- Links a lead screw's nut, a linear carriage and a tool on a vertical slide of 60 mm stroke. One slide moves a needle, another a syringe plunger.
- Datum: centre of the carriage's mounting face; y forward from it, z up, x to the right as seen from the front.
- Carriage: four M3 threads, 15 apart in x and 10 in z, 3.3 deep.
- Nut: axis at y 13; shank 10.2, flange 22 across, with screw holes on a 16 circle.
- Tool: M5 stud 7 long, axis at y 42, its shoulder at z 16.
- Home switch: a slot from x 18 to 22, open to the front, reaching from y -0.5 back to -10.5, at z 9 to 16 when the carriage is up.
- A motor shelf lies at z 25 in that position; nut flange and screw heads need 6.5 of that.
- Force: 60 N in normal use, 120 N if the tool jams.
- 300 a year.

Tool and nut axes must stay parallel to the rail, so one stiff piece joins all three: an arm with a foot, milled from 6061-T6.

The arm is 22 wide and 7 thick, which gives the M5 stud its full thread. The foot, 5.5 thick, hangs down over the carriage and takes four M3 screws.

The arm is weakest across the nut, where a 10.4 bore and two M3 threads leave 5.6 mm of width. A jam puts 120 N at 29 mm from the nut: 3,480 N mm / (5.6 x 7²/6) = 76 MPa, against a yield of about 275 MPa. Only two of the nut's screws are used, side by side.

A hook on the right reaches back into the home switch. Its tip is 2 thick in a slot of 4, so it passes with 1 mm on each side, and no separate flag has to be set. The arm's top stays at z 16, which leaves 2.5 mm between screw heads and shelf.

CAD program (FreeCAD, mm):

```python
"""Nut carrier. The origin lies 10 behind the carriage's mounting face, and y runs to the rear: the brief's y is -10 - y. x and z are the brief's."""

import FreeCAD as App
import Part
from FreeCAD import Vector

Y, Z = Vector(0, 1, 0), Vector(0, 0, 1)


def both(half, middle=0):
    return (middle - half, middle + half)


M3_FREE = 3.4
NEEDLE_OUT = 52
SLIDE_W = 22
SCREW_Y = -23
CARRIER_Z = (9, 16)
SLIDE_RAIL_H = 10
CARRIER_SCREWS = [Vector(x, -15.5, z) for x in both(7.5) for z in both(5)]
NUT_SCREWS = [Vector(x, SCREW_Y, CARRIER_Z[1] + 3.5) for x in both(8)]
TOOL_SEAT = Vector(0, -NEEDLE_OUT, CARRIER_Z[1])


def block(xs, ys, zs):
    return Part.makeBox(*[abs(b - a) for a, b in (xs, ys, zs)], Vector(min(xs), min(ys), min(zs)))


def drill(places, d, depth, start=0, way=Z):
    """Holes that begin start below each place; way points out of the hole."""
    return [Part.makeCylinder(d / 2, depth, p - way * start, way * -1) for p in places]


def outline(points, z):
    """A polygon with square corners; a third number rounds that corner."""
    corners = [Vector(p[0], p[1], z) for p in points]
    edges = []
    last = corners[0]  # the first corner stays sharp
    for i in range(1, len(points)):
        corner = corners[i]
        if len(points[i]) > 2:
            radius = points[i][2]
            back = (corners[i - 1] - corner).normalize()
            ahead = (corners[(i + 1) % len(corners)] - corner).normalize()
            start, end = corner + back * radius, corner + ahead * radius
            centre = corner + (back + ahead) * radius
            middle = centre - (back + ahead).normalize() * radius
            edges.append(Part.LineSegment(last, start).toShape())
            edges.append(Part.Arc(start, middle, end).toShape())
            last = end
        else:
            edges.append(Part.LineSegment(last, corner).toShape())
            last = corner
    edges.append(Part.LineSegment(last, corners[0]).toShape())
    return Part.Face(Part.Wire(edges))


w, back, nose = SLIDE_W / 2, -SLIDE_RAIL_H, -NEEDLE_OUT - 6

# the hook is the vane of the home switch
profile = outline([(-w, back), (-w, nose, 5), (w, nose, 5), (w, -19, 3), (21, -19, 2), (21, -2), (19, -2), (19, -14, 3), (w, -14, 3), (w, back)], CARRIER_Z[0])
part = profile.extrude(Vector(0, 0, CARRIER_Z[1] - CARRIER_Z[0]))
part = part.fuse(block(both(w), (CARRIER_SCREWS[0].y, back), (-10, CARRIER_Z[0]))).removeSplitter()

holes = drill([Vector(0, SCREW_Y, CARRIER_Z[1])], 10.4, 7)
holes += drill(NUT_SCREWS, 3, 7, 3.5)
holes += drill([TOOL_SEAT], 5, 7)
holes += drill(CARRIER_SCREWS, M3_FREE, 6, way=Y * -1)

result = part.cut(holes).removeSplitter()
Part.show(result)
```
